- Top half of an 85 g toy quadcopter's body, over the board and four rotor drives.
- Datum: floor, centre of the rotor square, nose −y; rotors at (±78.5, ±78.5).
- Lower shell: seam z 24; screws from below at (±30, −32.6), (±30, 27.5), (±89.1, ±89.1); at (±6.5, −54) meeting at z 25; at (0, 35.5) meeting at z 32.
- Motor carriers: ear tops z 24.04, 12 mm from each rotor axis, outboard and at ±142°; screw ear at (±63.7, ±63.7). Motor faces z 23.7, 10.5 inboard, pinions to z 28.7.
- Rotor: 1.96 shaft, 5 mm washer with top at z 35.3, lifts 0.4 N.
- Guard: bore 7.85, slot 4 wide inboard, seat z 33.6, screw 5.8 outboard.
- Dome: 18.6 × 23.6, tilted 22° at (0, −27, 44.5); screw seat z 40.
- Headlamp windows: x 11–17, y −60 to −45, both sides.
- Falls of 1.5 m; 100,000 a year.

One shell has to cover the drives, take the rotors' lift and survive falls, so I mould body, arms and pod covers as one ABS piece with 0.9 mm walls. Every boss, rib and hole runs vertically, and the mould needs no slides. Radii of 3 mm blend the arms into the fuselage, where a fall bends them most.

In each pod a flat face at z 35.6 takes the washer. That leaves the rotor 0.3 mm of end float. The shaft passes a 3 mm hole, about 0.5 mm clear all round. Ribs at z 24 press on the carrier's ears, which stand 0.04 mm proud, and two more stop the motor after 0.3 mm if a crash drives it up. Three slots over the pinion let warm air out.

Screw bosses are 3.5 mm across with 1.3 mm pilots for 1.7 mm tapping screws. The guard's boss carries a key, so the guard can only go on facing outboard.

CAD program (build123d, mm):

```python
"""Upper shell."""

import functools
import math
from bisect import bisect
from itertools import accumulate
from build123d import *

ROTOR_PITCH = 157
ARM_REACH = ROTOR_PITCH / math.sqrt(2)
SEAM = 24  # height at which the shells meet
BELLY = 15.5
WALL = 0.9
DRAFT = 0.7  # degrees, on ribs and bosses
PLAY = 0.25  # between mouldings that only drop into each other
ROTORS = {"front left": (-45, -1, 37), "front right": (-135, 1, -11), "rear right": (135, -1, 37), "rear left": (45, 1, -47)}
PODS = [Rot(0, 0, heading) * Pos(ARM_REACH, 0, 0) for heading, _, _ in ROTORS.values()]  # on the floor, x outboard
SENSES = [sense for _, sense, _ in ROTORS.values()]
MODULE, PINION_TEETH, GEAR_TEETH = 0.3, 10, 60
CENTRES = MODULE * (PINION_TEETH + GEAR_TEETH) / 2
END_FLOAT = 0.3
WASHER_D = 5
WASHER_THICK = 0.3
WASHER_Z = 35
SHAFT_CLEAR = 3
KEEPER_X, KEEPER_FROM = -CENTRES - 1, 3  # two ribs over each motor
MARK_D, MARK_PROUD, POD_MARK_AT = 1.4, 0.4, (0, 9.6)  # a pip marks the clockwise propellers and their pods
FUSELAGE_PLAN = [(0, -63), (6.5, -62.9), (12.3, -62.3), (15.9, -60.4), (17.7, -56), (18.6, -47.5), (19.7, -36), (20.5, -22), (20.4, -6), (19.5, 9), (18, 22), (16.2, 31),
                 (13.8, 37.5), (10.2, 41.3), (5.4, 43), (0, 43.5)]
FUSELAGE_LEVELS = [(BELLY, -52, 30, 15.8), (16.2, -56.5, 34.5, 17.7), (18, -60.3, 39.3, 19.4), (21, -62.4, 42.5, 20.3), (SEAM, -63, 43.5, 20.5), (27.5, -62.4, 43.3, 20.3),
                   (30.5, -60, 42.9, 20.1), (33.5, -54.5, 42.2, 19.8), (36, -46, 41, 19.2), (38.4, -37, 38.6, 18.4), (40.1, -27, 31, 16.5), (41, -15, 17, 9.5)]
SHOULDER_FLARE = 0.32  # the higher a level, the more it widens toward the nose
CANOPY_PLAN = [(0, -44), (4, -43.7), (7.6, -42.2), (10.2, -38), (11.5, -30), (12, -18), (12, -3), (11.8, 12), (11.2, 24), (10, 32), (7.6, 37), (4, 39), (0, 39.5)]
CANOPY_LEVELS = [(33, -44, 39.5, 12), (37, -43, 38.3, 11.7), (40.4, -41.5, 35, 11.4), (44.2, -38, 29.3, 10.9), (47.3, -31, 22.5, 10.3), (49.2, -22, 15, 8.8), (50, -13, 8.5, 6.3), (50.2, -7, 4, 3.2)]
FRONT_ARM = [(15, -52, -1, 17.6, 36.5), (18.4, -47.7, -7, 17.8, 35), (21.5, -44.7, -11.5, 18.2, 33.7), (25.5, -43.3, -16, 19, 32.7), (30, -44.5, -20.6, 19.7, 31.9), (37, -49.3, -27.6, 20.3, 31.2),
             (48, -58.6, -38.7, 20.8, 30.7), (62, -71.3, -52.8, 21, 30.3), (70, -79.2, -60.8, 20.5, 30.2), (77, -86.2, -67.8, 21, 30)]
REAR_ARM = [(12, -13, 36, 17.6, 37), (17, -5, 33.3, 17.6, 35.2), (21, 2.5, 32.6, 18, 33.8), (25.5, 10, 34.6, 18.8, 32.7), (30, 16.3, 38.6, 19.5, 31.9), (37, 24.8, 45.6, 20.2, 31.2),
            (48, 37.5, 57, 20.8, 30.7), (62, 52.6, 71.1, 21, 30.3), (70, 60.8, 79.2, 20.5, 30.2), (77, 67.8, 86.2, 21, 30)]
ARMS = [(FRONT_ARM, 1), (FRONT_ARM, -1), (REAR_ARM, -1), (REAR_ARM, 1)]  # rows and side, in the order of the rotors
ARM_FULLNESS, ARM_BLEND = 2.8, 3  # 2 would be an ellipse; radius of the blend into the fuselage
POD_R, POD_FLOOR, POD_TOP, PLINTH_R, PLINTH_TOP = 13.5, 19.2, 31.6, 7.3, 33.6
LUG_AT, LUG_R, LUG_TOP = 15, 2.7, 29.6
POD_PROFILE = [(7.8, POD_FLOOR, 0), (13.45, 21.6, 2), (POD_R, SEAM + 0.4, 0), (13.3, POD_TOP - 0.3, 2), (PLINTH_R + 0.4, POD_TOP, 0), (PLINTH_R, PLINTH_TOP, 0)]
BARREL_PROFILE = [(7.1, 19.6, 1.3), (7.3, SEAM + 0.3, 0), (7, 33, 2.8)]
LUG_PROFILE = [(LUG_R - 0.05, 21.7, 0.3), (LUG_R, SEAM + 0.2, 0), (LUG_R - 0.1, LUG_TOP, 2)]
VENT_AT, VENT_SIZE = (-9.3, -11.5, -13.7), (1.1, 5)  # over the pinion
DOME_AT, DOME_SLOPE, DOME_SUNK = (0, -27, 44.5), 22, 0.5
DOME_PLANE = Plane(Location(DOME_AT, (DOME_SLOPE, 0, 0)))
DOME_PLAN = [(0, -11.6), (4, -11.4), (7.1, -10), (8.8, -6.5), (9.3, -1), (8.6, 5), (6.6, 9.4), (3.5, 11.5), (0, 12)]
DOME_SCREW_Z = 40
FRAME_PROUD, FRAME_AT, FRAME_LEAN = 0.5, (0, -16.3, 40.4), 25  # the raised frame round the dome, and its rear edge
SILL_SIZE, SILL_Y, SILL_PROUD = (15.5, 3.4), -42.3, 0.7  # the step in front of that frame
HOOD_LINE_Y, HOOD_LINE_WIDTH, HOOD_LINE_PROUD = -54.5, 1.2, 0.3
HEADLAMP = [(11.4, -59.8), (14.6, -58.8), (16.7, -45), (14.4, -45)]  # the strip on +x, in plan
LENS_BAR, LENS_BAR_WIDTH = 0.9, 8  # the bar that joins both strips
NOSE_MEET = SEAM + LENS_BAR + 0.1  # the cups of the nose screws rise through that bar
COLLAR_Z = 35.6  # its widest line
BOSS_R, BOSS_TOP, KEY_WIDTH = 3.8, 36.6, 3.8
GUARD_SCREW_AT, COLLAR_FLOOR = 5.8, 35.7  # one screw, outboard in the collar
GUARD_PILOT_FLOOR = COLLAR_FLOOR - 6.6
EARS = (0, 142, -142)
EAR_R = 12.1
CARRIER_SCREW_AT = -21
PILOT = 1.3
CLEAR = 2.1
BOSS_D = 3.5
CUP_D = 5.3
ARM_SCREW_X = 30
NOSE_SCREWS, TAIL_SCREW, TAIL_MEET = [(6.5, -54), (-6.5, -54)], (0, 35.5), 32
RIB = 0.9


def evenly(rows, count):
    """Rows at even steps, on curves that pass through the given ones and never overshoot them."""
    steps = [math.hypot(b[0] - a[0], max(abs(v - u) for u, v in zip(a[1:], b[1:])) / 2) for a, b in zip(rows, rows[1:])]
    rates = [[(v - u) / h for u, v in zip(a, b)] for a, b, h in zip(rows, rows[1:], steps)]
    slopes = [rates[0], *([2 * p * q / (p + q) if p * q > 0 else 0 for p, q in zip(a, b)] for a, b in zip(rates, rates[1:])), rates[-1]]
    run, out = [0, *accumulate(steps)], []
    for i in range(count):
        s = run[-1] * i / (count - 1)
        k = min(bisect(run, s), len(steps)) - 1
        t, h = (s - run[k]) / steps[k], steps[k]
        out.append([(1 + 2 * t) * (1 - t) ** 2 * a + t * (1 - t) ** 2 * h * p + t * t * (3 - 2 * t) * b + t * t * (t - 1) * h * q
                    for a, b, p, q in zip(rows[k], rows[k + 1], slopes[k], slopes[k + 1])])
    return out


def lofted(rings, along, depth=0):
    """A smooth solid through closed rings of points, sunk by depth under their surface. The rings run anticlockwise about along."""
    def sunk(i, j):
        here, ring = rings[i][j], rings[i]
        around = (ring[(j + 1) % len(ring)] - here).normalized() + (here - ring[j - 1]).normalized()
        onward = rings[min(i + 1, len(rings) - 1)][j] - rings[max(i - 1, 0)][j]
        return here - around.cross(onward).normalized() * depth

    grid = [[sunk(i, j) for j in range(len(ring))] for i, ring in enumerate(rings)]
    for end, inward in ((0, 1), (-1, -1)):  # both ends stay flat
        level = inward * max(inward * p.dot(along) for p in grid[end])
        grid[end] = [p + along * (level - p.dot(along)) for p in grid[end]]
    middle = rings[len(rings) // 2]
    knots = [0, *accumulate((b - a).length ** 0.75 for a, b in zip(middle, middle[1:] + middle[:1]))]
    return Solid.make_loft([Wire([Edge.make_spline(ring, periodic=True, parameters=knots)]) for ring in grid])


def both_sides(plan):
    return plan + [(-x, y) for x, y in plan[-2:0:-1]]


def stacked(plan, levels, depth, count, flare=0):
    """A body of level outlines, each the plan scaled to its nose, tail and width."""
    nose, tail, half = plan[0][1], plan[-1][1], max(x for x, _ in plan)
    unit = [(x / half, (y - nose) / (tail - nose)) for x, y in both_sides(plan)]
    wider = lambda z, aft: 1 + flare * (max(z - SEAM, 0) / (levels[-1][0] - SEAM)) ** 3 * (1 - aft) ** 2
    rings = [[Vector(x * w * wider(z, aft), y0 + aft * (y1 - y0), z) for x, aft in unit] for z, y0, y1, w in evenly(levels, count)]
    return lofted(rings, Vector(0, 0, 1), depth)


def fuselage(depth):
    return stacked(FUSELAGE_PLAN, FUSELAGE_LEVELS, depth, 24, SHOULDER_FLARE)


def canopy(depth, seat):
    """The canopy, cut off at seat over the plane of the dome."""
    return stacked(CANOPY_PLAN, CANOPY_LEVELS, depth, 14).split(DOME_PLANE.offset(seat), Keep.BOTTOM)


def arm_body(rows, side, depth):
    """An arm, widest at the seam."""
    turns = [math.radians(a) for a in (-90, -84, -68, -45, -22, -6, 0, 6, 22, 45, 68, 84)]
    full = lambda v: math.copysign(abs(round(v, 9)) ** (2 / ARM_FULLNESS), v)
    unit = [(way * full(math.cos(t)), way * full(math.sin(t))) for way in (1, -1) for t in turns]
    rings = [[Vector(x, (y0 + y1) / 2 + u * (y1 - y0) / 2, SEAM + v * (z1 - SEAM if v > 0 else SEAM - z0)) for u, v in unit] for x, y0, y1, z0, z1 in evenly(rows, 18)]
    arm = lofted(rings, Vector(1, 0, 0), depth)
    return arm if side > 0 else arm.mirror(Plane.YZ)


def on_arm(rows, side, x):
    """A place on the floor under an arm's middle line, with x pointing outboard."""
    _, y0, y1, _, _ = min(evenly(rows, 400), key=lambda row: abs(row[0] - x))
    y = round((y0 + y1) / 2, 1)
    return Pos(side * x, y, 0) * Rot(0, 0, math.degrees(math.atan2(math.copysign(1, y), side)))


def turned(profile, depth=0):
    """A solid of revolution from its half section, sunk by depth."""
    corners = [(0, profile[0][1], 0), *profile, (0, profile[-1][1], 0)]
    points = [Vector(r, z) for r, z, _ in corners]
    inward = [(b - a).normalized().rotate(Axis.Z, 90) for a, b in zip(points, points[1:])]
    points = [p + (m + n) * (depth / (1 + m.dot(n))) for p, m, n in zip(points, inward[:1] + inward, inward + inward[-1:])]
    with BuildPart() as body:
        with BuildSketch(Plane.XZ) as section:
            Polygon(*points, align=None)
            for point, (_, _, radius) in zip(points, corners):
                if radius > depth:
                    fillet(section.vertices().sort_by_distance(point)[0], radius - depth)
        revolve(axis=Axis.Z)
    return body.part


@functools.cache
def skin(depth=0):
    """Fuselage, canopy, arms and pods as one solid, sunk by depth: at WALL it is the room inside."""
    pod = turned(POD_PROFILE, depth).rotate(Axis.Z, 180) + Pos(-CENTRES, 0, 0) * turned(BARREL_PROFILE, depth)
    with BuildPart() as body:
        add(fuselage(depth))
        add([arm_body(rows, side, depth) for rows, side in ARMS])
        if not depth:
            fillet(body.edges(Select.NEW), ARM_BLEND)
        add(canopy(depth, -depth * (1 + DOME_SUNK / WALL)))
        add([place * pod for place in PODS])
    return body.part


def dome_body(levels, grow=0):
    """The dome's plan, stacked upright on its sloping seat."""
    rise, (_, y0, z0) = math.tan(math.radians(DOME_SLOPE)), DOME_AT
    outline = [Vector(p) + Vector(p).normalized() * grow for p in both_sides(DOME_PLAN)]
    return lofted([[Vector(p.X * f, y0 + p.Y * f, z0 + p.Y * f * rise + h) for p in outline] for h, f in levels], DOME_PLANE.z_dir)


def post(d, z0, z1, at=(0, 0)):
    """A round boss or core pin, d across at z0, that widens by the draft toward z1."""
    wide = d + 2 * abs(z1 - z0) * math.tan(math.radians(DRAFT))
    low, high = (d, wide) if z0 < z1 else (wide, d)
    return Solid.make_cone(low / 2, high / 2, abs(z1 - z0), Plane((*at, min(z0, z1))))


def pin(d, z0, z1, at=(0, 0)):
    """A short round feature without draft."""
    return Solid.make_cylinder(d / 2, abs(z1 - z0), Plane((*at, min(z0, z1))))


def rib(length, width, z0, z1, at=(0, 0), draft=DRAFT):
    """A block, length by width at z0, that widens by the draft toward z1."""
    more = 2 * abs(z1 - z0) * math.tan(math.radians(draft))
    return Solid.make_loft([Wire.make_rect(length + m, width + m, Plane((*at, z))) for m, z in ((0, z0), (more, z1))], ruled=True)


def of_sense(places, sense):
    return [place for place, s in zip(places, SENSES) if s == sense]


def plan_of(place):
    return place.position.X, place.position.Y


ARM_SCREWS = [plan_of(on_arm(rows, side, ARM_SCREW_X)) for rows, side in ARMS]
SHELL_SCREWS = [(at, SEAM, 6.7) for at in ARM_SCREWS] + [(at, NOSE_MEET, 7.4) for at in NOSE_SCREWS] + [(TAIL_SCREW, TAIL_MEET, 6.5)]
CARRIER_SCREWS = [plan_of(pod * Pos(CARRIER_SCREW_AT, 0, 0)) for pod in PODS]  # each clamps a carrier's ear between cup and boss
UPPER_BOSSES = SHELL_SCREWS + [(at, SEAM, 5.3) for at in CARRIER_SCREWS]
LUGS = [plan_of(pod * Pos(LUG_AT, 0, 0)) for pod in PODS]
GUARD_SCREWS = [plan_of(pod * Pos(GUARD_SCREW_AT, 0, 0)) for pod in PODS]


def headlamp_strip(side, grow, z0, z1, draft=0):
    with BuildPart() as strip:
        with BuildSketch(Plane.XY.offset(z0)) as outline:
            Polygon(*HEADLAMP, align=None)
            fillet(outline.vertices(), 0.6)
            if grow:
                offset(amount=grow)
        extrude(amount=z1 - z0, taper=draft)
    return strip.part if side > 0 else strip.part.mirror(Plane.YZ)


def guard_boss():
    """The boss on a pod that carries the guard, with the key that clocks it."""
    with BuildPart() as boss:
        add(turned([(BOSS_R, PLINTH_TOP - 0.4, 0), (BOSS_R - 0.05, BOSS_TOP, 0.3)]))
        add(rib(3.4, KEY_WIDTH - 0.1, COLLAR_Z, PLINTH_TOP - 0.4, (-BOSS_R - 1, 0)))
    return boss.part


roof = 45  # ribs and bosses are drawn up to here, and end in the wall
frame = canopy(-FRAME_PROUD, 0.2).split(Plane(Location(FRAME_AT, (FRAME_LEAN - 90, 0, 0))), Keep.BOTTOM)
hood_line = fuselage(-HOOD_LINE_PROUD) & rib(24, HOOD_LINE_WIDTH, 36, 31, (0, HOOD_LINE_Y))
sill = fuselage(-SILL_PROUD) & rib(*SILL_SIZE, 40, 35, (0, SILL_Y), draft=5)
fittings = [post(BOSS_D, meet, roof, at) for at, meet, _ in UPPER_BOSSES]
fittings += [rib(RIB, LENS_BAR_WIDTH, NOSE_MEET, roof, at) for at in NOSE_SCREWS]  # hold the headlamp lens down
fittings += [pod * rib(RIB, 5, SEAM, roof, (KEEPER_X, side * (KEEPER_FROM + 2.5))) for pod in PODS for side in (1, -1)]  # stand on the carriers' rims, 0.3 over the motors
fittings += [pod * Rot(0, 0, a) * rib(3, RIB, SEAM, POD_TOP, (EAR_R + 0.2, 0)) for pod in PODS for a in EARS]  # take the landing loads
fittings += [post(BOSS_D, GUARD_PILOT_FLOOR - WALL, roof, at) for at in GUARD_SCREWS]
dome_screw = DOME_AT[:2]
with BuildPart() as shell:
    add(skin())
    add([frame, sill, hood_line])
    add([Pos(*at) * turned(LUG_PROFILE) for at in LUGS])
    add([pod * guard_boss() for pod in PODS])
    add([pod * post(MARK_D, POD_TOP + MARK_PROUD, POD_TOP - 0.5, POD_MARK_AT) for pod in of_sense(PODS, -1)])
    split(bisect_by=Plane.XY.offset(SEAM), keep=Keep.TOP)
    add(skin(WALL), mode=Mode.SUBTRACT)
    add((skin(WALL / 2) & Compound(fittings)).solids())
    # seat of the dome, with a cup for its screw
    add(post(CUP_D + 0.4, DOME_SCREW_Z, roof + 2, dome_screw).split(DOME_PLANE.offset(-0.8), Keep.BOTTOM))
    add(dome_body([(-DOME_SUNK, 1), (1.5, 1.01)], grow=PLAY - 0.05), mode=Mode.SUBTRACT)
    add([post(BOSS_D + 0.3, DOME_SCREW_Z + WALL, roof + 2, dome_screw), pin(CLEAR, DOME_SCREW_Z - 1, DOME_SCREW_Z + 2, dome_screw)], mode=Mode.SUBTRACT)
    add([headlamp_strip(side, PLAY - 0.05, SEAM + 3, roof) for side in (1, -1)], mode=Mode.SUBTRACT)
    add([post(PILOT, meet + deep, meet - 1, at) for at, meet, deep in UPPER_BOSSES], mode=Mode.SUBTRACT)
    add([post(PILOT, LUG_TOP - WALL, SEAM - 1, at) for at in LUGS], mode=Mode.SUBTRACT)
    add([post(PILOT, GUARD_PILOT_FLOOR, PLINTH_TOP + 1, at) for at in GUARD_SCREWS], mode=Mode.SUBTRACT)
    # in each pod: the room for the thrust washer, the way for the shaft with its lead-in, and the vents
    ceiling, thrust_face, room, way = PLINTH_TOP - WALL, WASHER_Z + WASHER_THICK + END_FLOAT, WASHER_D / 2 + 0.3, SHAFT_CLEAR / 2
    seat = turned([(room + 0.6, ceiling - 0.3, 0), (room, ceiling + 0.3, 0), (room, thrust_face, 0), (way + 0.3, thrust_face, 0), (way, thrust_face + 0.3, 0), (way, BOSS_TOP + 1, 0)])
    add([pod * seat for pod in PODS], mode=Mode.SUBTRACT)
    with BuildSketch(Plane.XY.offset(POD_TOP - 0.7)):
        with Locations(*[pod * Pos(x, 0, 0) for pod in PODS for x in VENT_AT]):
            SlotOverall(VENT_SIZE[1], VENT_SIZE[0], rotation=90)
    extrude(amount=3, mode=Mode.SUBTRACT)

result = shell.part
```
